Links a robot's shoulder and elbow, on the right of both. Datum: shoulder axis and the robot's middle plane; arm upright.
- Shoulder reducer's output, 130 mm right: 272 mm across, 18 M16 and an 8 mm locating pin on 212 mm. Its case, radius 176, stands from 125 inward; its flange and screw heads, radius 199, from 77.
- Elbow reducer's output, 1,280 up, 256 right: 216 mm across, 18 M12 and an 8 mm locating pin on 184 mm. Its case, radius 163, turns from 238 inward; its rim and screw heads, within radius 161, from 251.
- Balancer eye: 35 mm pin at radius 205, 11° below straight back, 194 right. Gap 46 mm, swing radius 55, pull 35 kN.
- Shoulder stops: 44 mm buffers on the frame, radius 227 above the shoulder, 108 right, faces 47 mm from the vertical; range −65° (back) to +85° (forward).
- Carry two elbow buffers, radius 194 below the elbow, 201 right.
- A 29 mm cable bundle runs hub to hub; a 48 mm conduit is clamped outside at 485 and 985.
- Peak: 23 kN m at the shoulder, 12 at the elbow.
- 1,500 yearly.

The load hangs to one side and twists the arm as well as bending it, so I want a closed box. A cored casting in ductile iron gives that, with hubs, ears and stops in one piece.

At mid-height the section is 302 × 226 mm with 10 mm walls and bevelled corners. As a plain box it would see 23 kN m × 151 mm / 134 million mm⁴ = 26 MPa. The bevels bring the 134 down to about 97, and the stress up to about 36 MPa. Strength is ample; stiffness sets the size. The arm leans outward going up, because the elbow's face lies 126 mm further right.

Both hubs are open cups. The reducer screws go in from outside, through floors of 36 and 27 mm, and the cable bundle enters and leaves by the same openings.

The pin sits in two ears, with a slot for the eye's swing. Wedges on the shoulder hub land flat on the buffers 1° past the range. A lug below the elbow carries the other two buffers. These lumps are much thicker than the walls and need feeding in the mould.

CAD program (build123d, mm):

```python
"""Lower arm."""

import math
from collections import namedtuple
from functools import cache
from build123d import *

LOWER_ARM = 1280
FLANGE_X = 200
RANGES = ((-170, 170), (-65, 85), (-180, 70), (-300, 300), (-130, 130), (-360, 360))
LEAD_IN = 0.8
PITCH = {3: 0.5, 4: 0.7, 5: 0.8, 6: 1, 8: 1.25, 10: 1.5, 12: 1.75, 16: 2, 20: 1.5, 24: 3, 36: 2, 48: 2}
CLEARANCE = {3: 3.4, 4: 4.5, 5: 5.5, 6: 6.6, 8: 9, 10: 11, 12: 13.5, 16: 17.5}
Bolts = namedtuple("Bolts", "circle count size")
Reducer = namedtuple("Reducer", "title length body flange near far case out ratio bore kg")
REDUCERS = {
    1: Reducer("hollow cycloidal reducer 4900 Nm, 37:1", 187, 450, 520, 85, 180, Bolts(486, 24, 12), Bolts(300, 18, 16), 37, 112, 135),
    2: Reducer("cycloidal reducer 7000 Nm, 261:1", 170, 352, 398, 65, 115, Bolts(375, 24, 12), Bolts(212, 18, 16), 261, 0, 100),
    3: Reducer("cycloidal reducer 5000 Nm, 221:1", 125, 280, 325, 18, 63, Bolts(303, 24, 12), Bolts(184, 18, 12), 221, 0, 52),
    5: Reducer("cycloidal reducer 1225 Nm, 71:1", 72, 182, 220, 22, 38, Bolts(202, 12, 8), Bolts(100, 6, 12), 71, 0, 13),
    6: Reducer("cycloidal reducer 600 Nm, 101:1", 70, 150, 183, 29, 47, Bolts(167, 12, 8), Bolts(78, 9, 10), 101, 0, 8.5),
}
CARRIER_D = {1: 348, 2: 272, 3: 216, 5: 140, 6: 116}
PILOT = 3  # depth of the recess that centres a link on its carrier
EYE_BEARING = (35, 72, 28)
DECK_Z = 120
SHOULDER_FACE = -130  # the second reducer's output
BALANCER_Y = -194
DAMPER_SIDE, DAMPER_T = 44, 24
Stop = namedtuple("Stop", "radius y lug overrun")  # the dampers' middle, half the lug between them, and the degrees past the range at which a wedge lies flat on one
SHOULDER_STOP, ELBOW_STOP = Stop(227, -108, 23, 1), Stop(194, -201, 22, 2)
CRANK, CRANK_ANGLE, EAR_R = 205, 11, 36
ROD_D = 48
EYE_R = 48
SHOULDER_HUB_R, ELBOW_HUB_R = 178, 148
SHOULDER_CUP_R, ELBOW_CUP_R = 142, 131
ELBOW_FACE = -256  # the third reducer's output
SHOULDER_FLOOR, ELBOW_FLOOR = -166, -283
ARM_ROWS = ((0, -170, 170, -345, -136, 0.25), (140, -160, 196, -366, -137, 0.45), (280, -126, 210, -380, -142, 0.85), (420, -110, 208, -388, -152, 1),
            (640, -112, 190, -402, -176, 1), (860, -123, 168, -416, -201, 1), (1060, -135, 152, -429, -228, 0.9),
            (1170, -141, 146, -428, -246, 0.6), (1280, -143, 143, -420, -262, 0.3))  # z, rear, front, outer, inner, share of the bevels
ARM_BEVELS = ((55, 75), (70, 60), (55, 55), (110, 85))  # front outer, front inner, rear inner, rear outer
ARM_WALL = 10
ARM_CLAMPS = ((60, -397, 485), (55, -434, 985))
ARM_POSTS = ((70, -386, 300), (35, -432, 1065))
POST_PAD = 28
CORE_HOLES = ((25, -160, 498), (15, -195, 800))
ARM_SEAM = (-200, -214, -227, -240, -262, -285, -304, -310, -314)  # y of the parting ridge at each row
ARM_PADS = ((-149, -220, 185, 0.25, 56, 70), (-140, -312, 1175, -0.04, 42, 56), (-136, -296, 1075, -0.06, 46, 34))  # on the rear face: x, y, z, lean, width, height
DRUM_R = 163
TURN_FACE = 165
Clamp = namedtuple("Clamp", "bore height width span size")
CONDUIT_CLAMP = Clamp(48, 44, 44, 90, 8)
ARM_POST = Clamp(29, 47, 24, 60, 8)
X, Y, Z = Vector(1, 0, 0), Vector(0, 1, 0), Vector(0, 0, 1)
CUT = Mode.SUBTRACT


def at(point, out=Z):
    out = Vector(out).normalized()
    guide = X if abs(out.X) < 0.9 else Y
    return Plane(origin=point, x_dir=guide - out * guide.dot(out), z_dir=out)


def side(y):
    return Plane.XZ.offset(-y)


def level(z):
    return Plane.XY.offset(z)


def polar(radius, angle, about=(0, 0)):
    return about[0] + radius * math.cos(math.radians(angle)), about[1] + radius * math.sin(math.radians(angle))


def spots(plane, points):
    return [Plane(plane.location * Pos(*point)) for point in points]


def ring(plane, bolts, first=None):
    first = 180 / bolts.count if first is None else first
    return spots(plane, [polar(bolts.circle / 2, first + 360 * k / bolts.count) for k in range(bolts.count)])


def grid(plane, along, across):
    return spots(plane, [(u, v) for u in sorted({-along / 2, along / 2}) for v in sorted({-across / 2, across / 2})])


def lifted(planes, by):
    return [plane.offset(by) for plane in planes]


def flipped(plane):
    return Plane(plane.origin, plane.x_dir, -plane.z_dir)


def feet(planes, clamp):
    return [hole for plane in planes for hole in grid(plane, 0, clamp.span)]


def outline(points):
    """A polygon; a third number rounds that corner."""
    corners = []
    for before, here, after in zip([points[-1], *points], points, [*points[1:], points[0]]):
        tip, radius = Vector(*here[:2]), here[2] if len(here) > 2 else 0
        a, b = (Vector(*before[:2]) - tip).normalized(), (Vector(*after[:2]) - tip).normalized()
        half = math.radians(a.get_angle(b)) / 2
        reach = radius and radius / math.tan(half)
        corners.append([tip + a * reach, tip + (a + b).normalized() * (radius / math.sin(half) - radius), tip + b * reach] if radius else [tip])
    return closed(corners)


def closed(corners):
    edges = []
    for corner, following in zip(corners, [*corners[1:], corners[0]]):
        if len(corner) == 3:
            edges.append(Edge.make_three_point_arc(*corner))
        edges.append(Edge.make_line(corner[-1], following[0]))
    face = Face(Wire(edges))
    return face if face.normal_at().Z > 0 else -face


def box(u0, u1, v0, v1, corner=0):
    return outline([(u0, v0, corner), (u1, v0, corner), (u1, v1, corner), (u0, v1, corner)])


def square(along, across, corner=0):
    return box(-along / 2, along / 2, -across / 2, across / 2, corner)


def disc(d, centre=(0, 0)):
    return Pos(*centre) * Face(Wire.make_circle(d / 2))


def belt(circles, grow=0):
    """The outline that a belt takes round circles (u, v, radius), listed anticlockwise."""
    normals = [math.degrees(math.atan2(b[1] - a[1], b[0] - a[0]) - math.acos((a[2] - b[2]) / math.dist(a[:2], b[:2])))
               for a, b in zip(circles, [*circles[1:], circles[0]])]
    wraps = [(start, start + (stop - start) % 360 / 2, stop) for start, stop in zip([normals[-1], *normals], normals)]
    return closed([[Vector(*polar(circle[2] + grow, angle, circle)) for angle in wrap] for circle, wrap in zip(circles, wraps)])


def stepped(outside, inside=(), edge=0.5):
    """The half section of a turned piece from steps (diameter, from, to), with a lead-in at each end."""
    def run(steps, way):
        points = [(d / 2, z) for d, *span in steps for z in span]
        (r0, z0), (r1, z1) = points[0], points[-1]
        return [(r0 + way * edge, z0), (r0, z0 + edge), *points[1:-1], (r1, z1 - edge), (r1 + way * edge, z1)] if edge else points
    return run(outside, -1) + (run(inside, 1)[::-1] if inside else [(0, outside[-1][2]), (0, outside[0][1])])


def tube(bore, outside, z0, z1, edge=0.5):
    return stepped([(outside, z0, z1)], [(bore, z0, z1)], edge)


def turned(section, plane=Plane.XY, mode=Mode.ADD):
    revolve(plane.location * (Plane.XZ * outline(section)), Axis(plane.origin, plane.z_dir), mode=mode)


def slab(planes, sketch, start, stop, edge=0, mode=Mode.ADD):
    """The sketch drawn out along the normal of each plane, with rounded edges if asked."""
    solid = Solid.extrude(Pos(0, 0, start) * sketch, (0, 0, stop - start))
    if edge:
        rims = solid.edges().group_by(Axis.Z)
        solid = solid.fillet(edge, rims[0] + rims[-1])
    add([plane.location * solid for plane in (planes if isinstance(planes, list) else [planes])], mode=mode)


def across(sketch, y0, y1, edge=0, mode=Mode.ADD):
    slab(Plane.XZ, sketch, -y1, -y0, edge, mode)


def pad(planes, sketch, depth):
    slab(planes, sketch, -depth, 0)


def stop_wedge(stop, angle, way, hub_r, y0, y1):
    """Its face lies flat on the whole of a damper whose lug points this way; its back slopes down to the hub."""
    face, tip = stop.lug + DAMPER_T, stop.radius + DAMPER_SIDE / 2 - 1
    corners = [(face, 0.8 * hub_r, 0), (face, tip, 1), (face + 17, tip, 8), (*polar(hub_r + 16, 52), 0), (*polar(0.86 * hub_r, 46), 0)]
    slab(Plane(Rot(0, angle, 0) * Plane.XZ.location), outline([(way * u, v, corner) for u, v, corner in corners]), -y1, -y0)


Cut = namedtuple("Cut", "kind name planes d depth fine", defaults=[False])


def faced(name, plane):
    return Cut("face", name, [plane], 0, 0)


def bored(name, planes, d, depth):
    return Cut("bore", name, planes if isinstance(planes, list) else [planes], d, depth)


def fine_bored(name, planes, d, depth):  # a seat to IT7 or better; those that are too wide for the boring head are ground
    return bored(name, planes, d, depth)._replace(fine=True)


def sunk(name, floors, d, depth):
    return Cut("spot", name, lifted(floors, depth), d, depth)


def drilled(name, planes, d, depth):
    return Cut("drill", name, planes, d, depth)


def reamed(name, planes, d, depth):
    return Cut("ream", name, planes, d, depth)


def tapped(name, planes, size, depth):
    return Cut("tap", name, planes, size, depth)


def pilot_hole(cut):
    """Diameter and full depth of the drill that goes first."""
    if cut.kind == "tap":
        return round(cut.d - PITCH[cut.d] + 0.01, 1), cut.depth + 3 * PITCH[cut.d]
    return (cut.d - (0.2 if cut.d <= 13 else 0.5), cut.depth + 1) if cut.kind == "ream" else (cut.d, cut.depth)


def machined(cuts, pointed=False):
    """Seats with their lead-in, spot faces, and holes with the drill's point."""
    tools = []
    for cut in cuts:
        r = cut.d / 2
        if cut.kind in ("face", "spigot"):
            continue
        if cut.kind == "back":
            turned(tube(cut.d, 2 * cut.d, 0, cut.depth, 0), *cut.planes, CUT)
            continue
        if cut.kind == "bore":
            wall = [(r + LEAD_IN, 0), (r, -LEAD_IN), (r, -cut.depth), (0, -cut.depth)]
        elif cut.kind in ("spot", "counterbore") or cut.kind == "ream" and not pointed:
            wall = [(r, 0), (r, -cut.depth), (0, -cut.depth)]
        else:
            d, depth = pilot_hole(cut)
            wall = list(dict.fromkeys([(r, 0), (r, -cut.depth), (d / 2, -cut.depth), (d / 2, -depth), (0, -depth - 0.3 * d)]))
        tool = Solid.revolve(Plane.XZ * outline([(0, 0), *wall]), 360, Axis.Z)
        tools += [plane.location * tool for plane in cut.planes]
    if tools:
        add(tools, mode=CUT)


def zero_seats(*planes):
    """One on either side of each axis: the two pins of its calibration gauge enter them only at the axis' zero."""
    return reamed("calibration seats", list(planes), 8, 9)


def carrier_dowel(axis, face=Plane.XY):
    return spots(face, [polar(REDUCERS[axis].out.circle / 2, 120)])[0]


def clocked(axis):
    return reamed("carrier dowel", [flipped(carrier_dowel(axis, CARRIER_FACES[axis]))], 8, 13)


CARRIER_FACES = {1: at((0, 0, DECK_Z), -Z), 2: side(SHOULDER_FACE), 3: at((0, ELBOW_FACE, LOWER_ARM), -Y), 6: flipped(level(FLANGE_X - TURN_FACE))}
CRANK_AT = polar(CRANK, 180 + CRANK_ANGLE)
EAR_GAP, EAR_T = 46, 23
EAR = at((CRANK_AT[0], BALANCER_Y - EAR_GAP / 2 - EAR_T, CRANK_AT[1]), -Y)
CRANK_BOLTS = Bolts(52, 3, 6)
SHOULDER_HUB, ELBOW_HUB = at((0, SHOULDER_FACE + PILOT, 0), Y), at((0, ELBOW_FACE + PILOT, LOWER_ARM), Y)
SHOULDER_CUP, ELBOW_CUP = at((0, SHOULDER_FLOOR, 0), -Y), at((0, ELBOW_FLOOR, LOWER_ARM), -Y)
CLAMP_SEATS = [Plane(point, Z, -Y) for point in ARM_CLAMPS]
POST_SEATS = [Plane(point, Z, -Y) for point in ARM_POSTS]
ELBOW_DAMPERS = [at((way * ELBOW_STOP.lug, ELBOW_STOP.y, LOWER_ARM - ELBOW_STOP.radius), X * way) for way in (-1, 1)]
ARM_BOSSES = [at((x, y, z), Y) for y, z in ((-142, 415), (-159, 580)) for x in (-38, 88)]
ARM_CUTS = [
    faced("shoulder hub", SHOULDER_HUB), fine_bored("shoulder pilot", SHOULDER_HUB, CARRIER_D[2], PILOT), faced("elbow hub", ELBOW_HUB), fine_bored("elbow pilot", ELBOW_HUB, CARRIER_D[3], PILOT),
    faced("shoulder screw ring", SHOULDER_CUP), faced("elbow screw ring", ELBOW_CUP), faced("clamp pad", CLAMP_SEATS[1]),
    sunk("ear", [EAR], 68, 2), fine_bored("crank pin bore", EAR, EYE_BEARING[0], 86),
    drilled("shoulder screws", ring(SHOULDER_CUP, REDUCERS[2].out), CLEARANCE[16], 38), drilled("elbow screws", ring(ELBOW_CUP, REDUCERS[3].out), CLEARANCE[12], 29),
    tapped("crank pin screws", ring(EAR, CRANK_BOLTS), 6, 12), tapped("conduit clamps", feet(CLAMP_SEATS, CONDUIT_CLAMP), 8, 36),
    drilled("cable posts", feet(POST_SEATS, ARM_POST), CLEARANCE[8], POST_PAD + 1), tapped("damper screws", ELBOW_DAMPERS, 8, 14),
    tapped("threads for equipment", ARM_BOSSES, 8, 10), clocked(2), clocked(3), zero_seats(at((0, SHOULDER_FACE - 20, -SHOULDER_HUB_R), -Z), at((-ELBOW_HUB_R, ELBOW_FACE - 11, LOWER_ARM), -X))]


def arm_section(row, wall=0, seam=None):
    z, rear, front, outer, inner, share = row
    rear, front, outer, inner = rear + wall, front - wall, outer + wall, inner - wall
    (a, b), (c, d), (e, f), (g, h) = [(u * share - wall * 0.3 * share, v * share - wall * 0.3 * share) for u, v in ARM_BEVELS]
    corners = [(front - a, outer), (front, outer + b), (front, inner - d), (front - c, inner), (rear + e, inner), (rear, inner - f), (rear, outer + h), (rear + g, outer)]
    corners = [(*corner, (42 - wall) * share) for corner in corners]
    ridge = [(rear, seam + 5), (rear - 1.5, seam + 2), (rear - 1.5, seam - 2), (rear, seam - 5)] if seam else []
    return level(z) * outline(corners[:6] + ridge + corners[6:])


@cache
def lower_arm_casting():
    with BuildPart() as room:
        loft([arm_section(row, ARM_WALL) for row in ARM_ROWS])
        across(disc(2 * SHOULDER_CUP_R + 36), -500, 0, mode=CUT)
        across(disc(2 * ELBOW_CUP_R + 30, (0, LOWER_ARM)), -500, 0, mode=CUT)
        across(disc(2 * DRUM_R + 40, (0, LOWER_ARM)), ELBOW_FACE - 14, 0, mode=CUT)
        across(box(-250, -128, -10, 120, 20), -500, 0, mode=CUT)
        slab(Plane.YZ, outline([(-208, -180), (-386, 300), (-500, 300), (-500, -180)]), -250, 250, mode=CUT)
        slab(Plane.YZ, outline([(-322, 1432), (-421, 1040), (-500, 1040), (-500, 1432)]), -250, 250, mode=CUT)
    with BuildPart() as arm:
        loft([arm_section(row, seam=y) for row, y in zip(ARM_ROWS, ARM_SEAM)])
        slab(ELBOW_HUB, disc(2 * DRUM_R + 12), -4, 80, mode=CUT)
        turned([(0, 0), (SHOULDER_HUB_R - 8, 0), (SHOULDER_HUB_R, -6), (SHOULDER_HUB_R, -225), (SHOULDER_CUP_R + 8, -245), (0, -245)], SHOULDER_HUB)
        turned([(0, 0), (ELBOW_HUB_R, 0), (ELBOW_HUB_R, -145), (ELBOW_CUP_R + 6, -168), (0, -168)], ELBOW_HUB)
        slab(Plane.YZ, outline([(-222, -180), (-400, 300), (-500, 300), (-500, -180)]), -250, 250, mode=CUT)  # slanted rims
        slab(Plane.YZ, outline([(-336, 1432), (-435, 1040), (-500, 1040), (-500, 1432)]), -250, 250, mode=CUT)
        ears = belt([(*CRANK_AT, EAR_R), (*polar(120, 215), 45), (*polar(120, 150), 45)])
        across(ears, EAR.origin.Y - 2, BALANCER_Y - EAR_GAP / 2)
        across(ears, BALANCER_Y + EAR_GAP / 2, SHOULDER_FACE - 8)
        sweep = belt([(*CRANK_AT, EYE_R + 7), (*polar(150, 295, CRANK_AT), ROD_D / 2)])  # room for the rod with the arm far forward
        across(sweep, BALANCER_Y - EAR_GAP / 2, BALANCER_Y + EAR_GAP / 2, mode=CUT)
        slab(EAR, disc(104), 2, 120, mode=CUT)
        with BuildPart():  # wedges that meet the dampers of axis 2, clear of the reducer
            for limit, way, root in zip(RANGES[1], (1, -1), (-186, -169)):
                stop_wedge(SHOULDER_STOP, way * SHOULDER_STOP.overrun - limit, way, SHOULDER_HUB_R, root, SHOULDER_STOP.y + DAMPER_SIDE / 2 - 1)
            slab(SHOULDER_HUB, disc(REDUCERS[2].body + 10), -9, 60, mode=CUT)
        with BuildPart():  # lugs and pads
            slab(Plane.YZ, outline([(-236, 1010), (-179, 1058, 8), (-179, 1109, 4), (-246, 1109)]), -ELBOW_STOP.lug, ELBOW_STOP.lug)  # damper lug of axis 3
            pad(CLAMP_SEATS, square(50, 112, 12), 26)
            for boss in ARM_BOSSES:
                turned([(0, 0), (11, 0, 2), (15, -16), (0, -16)], boss)
            for x, y, z, lean, width, height in ARM_PADS:
                slab(Plane((x, y, z), Y, (-1, 0, lean)), square(width, height, 10), -7, 3, 2)
        add(room.part, mode=CUT)
        pad(POST_SEATS, square(30, 86, 12), POST_PAD)
        with BuildPart(mode=CUT):  # cups and openings
            for cup, radius, bolts in ((SHOULDER_CUP, SHOULDER_CUP_R, REDUCERS[2].out), (ELBOW_CUP, ELBOW_CUP_R, REDUCERS[3].out)):
                inner, outer = bolts.circle / 2 - 14, bolts.circle / 2 + 14
                turned([(0, -6), (inner - 4, -6), (inner, 0), (outer, 0), (outer + 3, -4), (radius, -4, 8), (radius, 260), (0, 260)], cup)
            slab(SHOULDER_HUB, disc(176), -10, 1)
            slab(ELBOW_HUB, disc(150), -10, 1)
            slab(Plane.XY, box(-60, 95, -312, -200, 40), 80, 200)  # the harness enters and leaves by the cups
            slab(Plane.XY, box(-55, 75, -388, -296, 36), LOWER_ARM - 190, LOWER_ARM - 80)
            slab([Plane(place, Z, Y) for place in CORE_HOLES], belt([(-24, 0, 27), (24, 0, 27)]), -30, 20)
    return arm.part


blank = lower_arm_casting()
cuts = ARM_CUTS

with BuildPart() as piece:
    add(blank)
    machined(cuts)

result = piece.part
```
